Core of a robot joint: it holds the motor and ties the gear to the arm's link. Datum: the gear's mounting face; forward, into the gear, is positive.

- Gear: 142 mm flange with a 110 mm recess 3.2 mm deep, open within 80 mm; twelve M5 places on a 132 mm circle. Four screws hold the gear to this part, eight pass on into the link.
- Link: seat at -10 round a 112 mm bore.
- Stator: 100 mm across, to be bonded in; stack from -10 to -30, windings 4 mm longer at each end.
- Shaft bearing 42 x 7 mm from -4 to 3, with a 1 mm wave spring ahead of it; seal 37 x 4 mm from 5 to 9.
- End plate at -37: six M3 on a 106 mm circle, 100 mm spigot.
- Joint torque 290 N m peak; motor 450 W.
- 300 a year.

Stator and shaft bearing must share one axis, or the rotor runs off centre in its air gap. So this is a turned part with all its bores cut in one chucking. 6061-T6 carries the motor's heat to the link and keeps the joint light.

A 10 mm flange lies between gear and link. Eight M5 at about 6 kN each hold 8 x 6,000 x 0.15 x 0.066 = 475 N m by friction, against 290. Four tapped holes among them keep the gear on when the joint is out of its link.

A spigot of 109.99 mm, 1.5 mm high, centres the gear. Behind the flange the body is 111.88 mm across and drops freely into the link. The stator's bore is 100.04 mm, which leaves a film of adhesive. The wall round it is 5.9 mm, just enough for the M3 threads. A boss of 48 mm reaches into the gear with bearing and seal.

The model, in CadQuery:

```python
"""Motor housing 32. z = 0 is the joint's output face; the brief's datum, the gear's mounting face, lies at z = -54."""

import math
import cadquery as cq

race_out, race_wide = 42, 7
seal_out, seal_wide = 37, 4
screw = 3
out, circle, bolt = 142, 132, 5
spline, spline_wide = 110, 14
flange_thick = 14
roller, rim, collar = 22, 4, 10
housing_out, stator, stack, winding = 112, 100, 20, 4
SLIP = 0.04
BOND = 0.02
REGISTER_PLAY = 0.12
GEAR_PLAY = 0.01
GEAR_SPIGOT = 1.5
CLEAR = {2.5: 2.9, 3: 3.4, 4: 4.5, 5: 5.5, 6: 6.6, 8: 9, 10: 11}


def polar(r, angle):
    return r * math.cos(math.radians(angle)), r * math.sin(math.radians(angle))


def circle_of(d, count, start=0.0):
    return [polar(d / 2, start + 360 * k / count) for k in range(count)]


def turned(points):
    """Revolves a profile of (r, z) about the z axis; a corner's third figure is its chamfer."""
    corners = []
    for before, p, after in zip([points[-1], *points], points, [*points[1:], points[0]]):
        here = cq.Vector(p[0], p[1])
        corners += [here + (cq.Vector(q[0], q[1]) - here).normalized() * p[2] for q in (before, after)] if len(p) > 2 else [here]
    return cq.Workplane("XZ").polyline(corners).close().revolve(360, (0, 0, 0), (0, 1, 0))


def bore(body, d, z0, z1, at):
    return body.cut(cq.Workplane("XY", origin=(0, 0, z0)).pushPoints(at).circle(d / 2).extrude(z1 - z0))


# Where each layer of a cartridge begins, from the output face backward.
z_front = -flange_thick - spline_wide - roller - rim
z_seat = z_front - collar
z_stator = z_front - 6 - winding
z_back = z_stator - stack - winding - 3


def outer_holes(holding):
    """Of twelve holes, four hold the cartridge together and eight fasten it to its link."""
    return [p for k, p in enumerate(circle_of(circle, 12)) if (k % 3 == 0) == holding]


plate_holes = circle_of((housing_out + stator) / 2, 6)
front_bearing = z_front - 4  # z of the front bearing's rear face

nose = front_bearing + race_wide + 1  # behind it lie wave spring and bearing, bonded under the spring's preload; ahead of it the seal
tip, boss, seat = nose + seal_wide + 1.5, race_out / 2 + 3, (race_out + BOND) / 2
register, spigot = (housing_out - REGISTER_PLAY) / 2, (spline - GEAR_PLAY) / 2
housing = turned([(seal_out / 2, tip, 0.5), (boss, tip, 0.5), (boss, z_front + GEAR_SPIGOT), (spigot, z_front + GEAR_SPIGOT, 0.5), (spigot, z_front),
                  (out / 2, z_front, 0.5), (out / 2, z_seat, 0.5), (register, z_seat), (register, z_back, 0.5), (stator / 2 + SLIP / 2, z_back, 0.5),
                  (stator / 2 + SLIP / 2, z_stator), (stator / 2 - 2, z_stator), (stator / 2 - 2, front_bearing), (seat, front_bearing, 0.5),
                  (seat, nose), (seal_out / 2, nose)])
housing = bore(housing, bolt, z_seat, z_front, outer_holes(True))
housing = bore(housing, CLEAR[bolt], z_seat, z_front, outer_holes(False))
housing = bore(housing, screw, z_back, z_back + 7, plate_holes)

result = housing
```
